Covers the water intake under one leg of a rescue buoy, above sand, weed and bathers' hands.
- Datum: centre of the intake window on the leg's flat underside; x across, y aft.
- Window: 88 x 106 mm, corners 8 mm. The flat is 130 x 126 mm.
- Threads for 4.8 mm screws at (±55, ±42).
- Other screws, with 15 mm washers at (±55, ±22), hold the pump. They must stay in place when this part comes off.
- Flow: 13.5 l/s up and aft; in reverse the water should leave forward.
- Openings under 8 mm, for children's fingers; the blades are more than 80 mm away.
- Salt water, -10 to 55 °C.
- 1000 a year.

Plain slots would stop fingers but make the water turn sharply. Louvres both guard and guide: raised 45° toward the stern, they scoop water in, and in reverse they throw it forward.

A turret press punches and lances them from 1.5 mm 316 sheet, so 1000 a year need no special press tool. There are two columns of seven, each opening 39 x 12 mm in the sheet. The raised tongue closes the gap to about 7 mm. Together they leave some 3800 mm², and the water enters at about 3.5 m/s. All of them lie inside the window, so the tongues stand free.

The plate is 126 x 124 mm and fits the flat. Four 5.5 mm holes take its own screws. Notches 17 mm wide, open at the sides, clear the pump's washers, so the grate lifts off alone for clearing weed.

The model, in FreeCAD:

```python
"""Intake grate. The louvres rise aft: they scoop the water in, and going astern they throw it forward.

z runs up into the leg from the plate's lower face; the datum, on the leg's flat, is at z = 1.5.
"""

import math
import FreeCAD as App
import Part
from FreeCAD import Vector

GRATE_SIZE = (126, 124, 8)
GRATE_T = 1.5
GRATE_SCREW = (55, 42)
GRATE_HOLE = 5.5
DUCT_SCREW = (GRATE_SCREW[0], 22)
GRATE_NOTCH = 17
LOUVRE, LOUVRE_RISE, LOUVRE_PITCH, LOUVRES = (39, 12), 45, (43, 15), (2, 7)  # gaps of 7


def corners(x, y):
    return [(x, y), (-x, y), (-x, -y), (x, -y)]


def lean(height, angle):
    return height * math.tan(math.radians(angle))


def grid(pitch, count):
    return [
        Vector((i - (count[0] - 1) / 2) * pitch[0], (j - (count[1] - 1) / 2) * pitch[1], 0)
        for i in range(count[0])
        for j in range(count[1])
    ]


def notch(x, y):
    """A round-ended notch about (x, y), open to the plate's nearer side."""
    r = GRATE_NOTCH / 2
    side = math.copysign(1, x)
    end = x + side * GRATE_NOTCH
    a, b = Vector(x, y + r, 0), Vector(x, y - r, 0)
    c, d = Vector(end, y - r, 0), Vector(end, y + r, 0)
    wire = Part.Wire([
        Part.Arc(a, Vector(x - side * r, y, 0), b).toShape(),
        Part.LineSegment(b, c).toShape(),
        Part.LineSegment(c, d).toShape(),
        Part.LineSegment(d, a).toShape(),
    ])
    return Part.Face(wire).extrude(Vector(0, 0, GRATE_T))


width, length = LOUVRE
places = grid(LOUVRE_PITCH, LOUVRES)

size_x, size_y, radius = GRATE_SIZE
grate = Part.makeBox(size_x, size_y, GRATE_T, Vector(-size_x / 2, -size_y / 2, 0))
grate = grate.makeFillet(radius, [e for e in grate.Edges if e.BoundBox.ZLength > GRATE_T / 2])

window = Part.makeBox(width, length, GRATE_T, Vector(-width / 2, -length / 2, 0))
cutters = [window.translated(p) for p in places]
cutters += [Part.makeCylinder(GRATE_HOLE / 2, GRATE_T, Vector(x, y, 0)) for x, y in corners(*GRATE_SCREW)]
cutters += [notch(x, y) for x, y in corners(*DUCT_SCREW)]
grate = grate.cut(cutters)

# the louvre's section, about the middle of the window's edge
rise = math.radians(LOUVRE_RISE)
half = GRATE_T / 2
root = lean(GRATE_T, LOUVRE_RISE / 2) / 2


def on_blade(along, across):
    return (
        along * math.cos(rise) - across * math.sin(rise),
        along * math.sin(rise) + across * math.cos(rise),
    )


section = [
    (-root, -half),
    (root, -half),
    (root, -root / math.tan(rise)),
    on_blade(0, -half),
    on_blade(length, -half),
    on_blade(length, half),
    (-root, half),
]
points = [Vector(-width / 2, y - length / 2, z + half) for y, z in section]
louvre = Part.Face(Part.makePolygon(points + points[:1])).extrude(Vector(width, 0, 0))

grate = grate.multiFuse([louvre.translated(p) for p in places]).removeSplitter()

result = grate
Part.show(result)
```
